Two placing heads run along a welded steel beam, 1,980 mm long with a front 200 mm high, driven by linear motors. This part goes on that front and carries everything the heads run on. From its middle line, two size 25 profile rails lie 62 mm above and below; they are 23 mm wide and 1,940 mm long, with M6 screws every 60 mm. Between them lie six magnet plates, 320 × 72 × 10 mm, each with four M5 screws at 80 mm along and 30 mm across from its centre.

The moving coils pass 11 mm in front of the plane on which the rails sit, and each is drawn toward the magnets with 3 kN. A scale tape is read on a horizontal edge 74 mm above the middle line. Heads push with up to 1,300 N each and must repeat within hundredths of a millimetre. 60 a year.

What matters most is the air gap: coils at 11 mm and magnets 10 mm thick leave 1 mm. Rails and magnets therefore share one plane, milled in one set-up, so no step between two seats can eat into that gap.

The part is flat bar of S235, 1,960 × 148 mm, welded to the beam and machined afterwards, when welding can no longer distort it. It is 18 mm thick at the seats, which gives the M6 and M5 threads ample depth. Its upper edge comes out 74 mm above the middle, where the scale tape is glued.

Along the inner side of each rail a shoulder stands 3 mm proud. The rails are pushed against these shoulders, which makes them straight and parallel without measuring. The shoulders leave 84 mm between them, so the 72 mm magnets fit with 6 mm to spare on each side.

The model, in CadQuery:

```python
"""Beam face.

X runs along the beam from its middle, and z is the height above the floor: the front's middle line lies at z = 1010.
The plane on which rails and magnets sit is y = -100, and it faces -y.
"""

import cadquery as cq


def grid(us, vs):
    return [(u, v) for u in us for v in vs]


def both(size, middle=0):
    return (middle - size, middle + size)


def row(count, pitch, middle=0):
    return [middle + pitch * (k - (count - 1) / 2) for k in range(count)]


RAILS = {12: (12, 8, 10, 25, 3, 3.5, 6, 4.5), 20: (20, 17.5, 14.6, 60, 5, 6, 9.5, 8.5), 25: (23, 22, 16.6, 60, 6, 7, 11, 9)}
RAIL_SHOULDER = 3
BEAM_X = 990
BEAM_Y = -7
BEAM_Z = 1010
BEAM_TUBE = (150, 200)
BEAM_FACE, FACE_BAR_Z = -100, (936, 1084)
HEAD_RAIL_Z, HEAD_RAIL_L = both(62, BEAM_Z), 1940
MAGNETS = row(6, 320)
MAGNET_SCREWS = grid(both(80), both(30))


def rail_holes(size, length, middle=0):
    return row((length - 10) // RAILS[size][3] + 1, RAILS[size][3], middle)


BEAM_FRONT, BEAM_BACK = both(BEAM_TUBE[0] / 2, BEAM_Y)

length = 2 * (BEAM_X - 10)
thickness = BEAM_FRONT - BEAM_FACE
face = cq.Workplane("XZ", origin=(0, BEAM_FACE, 0))

bar = (
    face.center(0, sum(FACE_BAR_Z) / 2)
    .rect(length, FACE_BAR_Z[1] - FACE_BAR_Z[0])
    .extrude(-thickness)
)

# the rails' reference edges
near, far = RAILS[25][0] / 2, 20
shoulders = (
    face.pushPoints([(0, z + s * (near + far) / 2) for z, s in zip(HEAD_RAIL_Z, (1, -1))])
    .rect(length, far - near)
    .extrude(RAIL_SHOULDER)
)

rail_bores = (
    face.pushPoints(grid(rail_holes(25, HEAD_RAIL_L), HEAD_RAIL_Z))
    .circle(6 / 2)
    .extrude(-thickness)
)
magnet_bores = (
    face.pushPoints([(x + u, BEAM_Z + v) for x in MAGNETS for u, v in MAGNET_SCREWS])
    .circle(5 / 2)
    .extrude(-thickness)
)

result = bar.union(shoulders).cut(rail_bores).cut(magnet_bores)
```
